This clear side wall of a glove box carries a transfer chamber. Coordinates are mm from the frame's front and the bench.

Groove bottoms run through (20, 25), (580, 25), (580, 680), (287, 680) and (20, 299); lips are 10 deep. A conductive channel with a 3 mm hollow back grips a 3 mm edge, its outer side 3 mm inside the frame's outer face. Two rigid blocks support the lower edge.

Outside, the chamber's 260 x 325 frame, of 20 mm bars, is centred at (300, 214.5) on a gasket flush with the box frame. Twelve M4 screws lie 14 inside its outline: three a side, at the middle and ±85 across or ±115 up. Loaded, it weighs 78 N, 145 mm out. A tray passes through.

Inside, a door seals 2.5 to 8.5 within that outline. Its hinges take M3 screws at 444.7, heights 94.5, 128.5, 300.5 and 334.5.

Add a low gas inlet and a high vent: 48 mm necks, 80 mm flanges. 300 a year.

A chamber hanging 145 mm out tries to tilt this wall, with 78 x 0.145 = 11 N·m. I therefore make it 6 mm thick, eight times as stiff as 3 mm. It is dissipative polycarbonate, routed from sheet. The rim is stepped to 3 mm from outside, so it fits the channel while the outer face lies flush for the gasket.

The doorway is 221 x 286 mm, just clear of the chamber frame's inside. Its straight edge would pass 2.25 mm from the screw holes, so an ear of 8 mm radius round each leaves 4.75 mm. Inside corners are rounded, as a router cuts them.

The screw holes are 6.5 mm, for 6 mm metal sleeves that take the screws' pull. The plastic is not crushed and has a little room to grow.

Both gas ports have 48.5 mm holes, 510 mm from the front, at heights of 96 and 620 mm. Their flanges clear the chamber by at least 40 mm. Four 3.4 mm holes take the door's hinges.

The part in FreeCAD (millimetres):

```python
"""Right wall."""

import FreeCAD as App
import Part
from FreeCAD import Vector
from math import atan2, degrees, radians, tan

BOTH = (-1, 1)
WIDTH, DEPTH, TOP = 890, 600, 700
BASE = 5
SILL_Z, LEAN = 305, 35
HEAD_Y = (TOP - SILL_Z) * tan(radians(LEAN))
TUBE = 20
LIP = 10
SILL = (180 - LEAN, 27)
HEAD = (90 + LEAN, 30)
PANE, PLATE = 3, 6
CHANNEL = 3
SEAT = 2
CHAMBER_W, CHAMBER_D, CHAMBER_H = 290, 260, 325
WALL_SEAT = SEAT
CHAMBER_X, CHAMBER_Y, CHAMBER_Z = WIDTH + WALL_SEAT, (DEPTH - CHAMBER_D) / 2, 52
CHAMBER = Vector(CHAMBER_X + CHAMBER_W / 2, DEPTH / 2, CHAMBER_Z + CHAMBER_H / 2)
WALL_SCREW_IN, WALL_SCREW_Y, WALL_SCREW_Z, EAR_R = 14, 85, 115, 8
SPACER_HOLE = 6.5
GAP = 2.7
HINGE_T = GAP
HINGE_HOLE = 12
HINGE_PITCH = 34
HINGE_Z = 103
PORT_THREAD = 48
PORT_Y, VENT_Z, INLET_Z = 510, 620, 96
FREE_3 = 3.4
PORT_PLAY = 0.5


def pair(pitch, middle=0):
    return [middle - pitch / 2, middle + pitch / 2]


def three(pitch):
    return [-pitch, 0, pitch]


def clear(span):
    """The length of the bar between two square corners."""
    return span - 2 * TUBE


INNER_AXIS = Vector(WIDTH - PLATE - HINGE_T, CHAMBER_Y + CHAMBER_D + HINGE_T, CHAMBER.z)
WALL_SCREWS = [(CHAMBER.y + y, z) for z in pair(CHAMBER_H - 2 * WALL_SCREW_IN, CHAMBER.z) for y in three(WALL_SCREW_Y)]
WALL_SCREWS += [(y, CHAMBER.z + z) for y in pair(CHAMBER_D - 2 * WALL_SCREW_IN, CHAMBER.y) for z in three(WALL_SCREW_Z)]
SIDE_BAY = [(TUBE, BASE + TUBE), (DEPTH - TUBE, BASE + TUBE), (DEPTH - TUBE, TOP - TUBE),
            (HEAD_Y + TUBE / tan(radians(HEAD[0] / 2)), TOP - TUBE), (TUBE, SILL_Z - TUBE / tan(radians(SILL[0] / 2)))]


def pane(points, holes=(), thick=False):
    """A pane for a bay; a thick one is rebated, so that it lies flush with the frame."""
    bay = Part.Face(Part.makePolygon([Vector(x, y, 0) for x, y in points + points[:1]]))
    layers = []
    for inset, thickness in [(CHANNEL, PANE), (LIP + CHANNEL, PLATE)][: 1 + thick]:
        outline = bay.makeOffset2D(-inset, 2)  # 2: sharp corners
        layers.append(outline.extrude(Vector(0, 0, thickness)))
    piece = layers[0]
    if thick:
        piece = piece.fuse(layers[1]).removeSplitter()
    drills = [Part.makeCylinder(d / 2, PLATE + 2, Vector(x, y, -1)) for places, d in holes for x, y in places]
    return piece.cut(drills) if drills else piece


def doorway():
    """The opening from the box to the chamber, with an ear round each screw"""
    width, height = clear(CHAMBER_D) + 1, clear(CHAMBER_H) + 1
    opening = Part.makeBox(width, height, PLATE, Vector(CHAMBER.y - width / 2, CHAMBER.z - height / 2, 0))
    ears = []
    for y, z in WALL_SCREWS:
        # the seam of the cylinder points away from the opening
        outward = degrees(atan2(z - CHAMBER.z, y - CHAMBER.y))
        ear = Part.makeCylinder(EAR_R, PLATE)
        ear.Placement = App.Placement(Vector(y, z, 0), App.Rotation(Vector(0, 0, 1), outward))
        ears.append(ear)
    opening = opening.cut(ears)
    upright = [e for e in opening.Edges if e.BoundBox.ZLength > PLATE / 2]
    return opening.makeFillet(5, upright)


hinge_screws = [(INNER_AXIS.y + HINGE_HOLE, z) for k in BOTH for z in pair(HINGE_PITCH, CHAMBER.z + k * HINGE_Z)]
piece = pane(SIDE_BAY, [([(PORT_Y, VENT_Z), (PORT_Y, INLET_Z)], PORT_THREAD + PORT_PLAY), (WALL_SCREWS, SPACER_HOLE), (hinge_screws, FREE_3)], thick=True)

result = piece.cut(doorway())
Part.show(result)
```
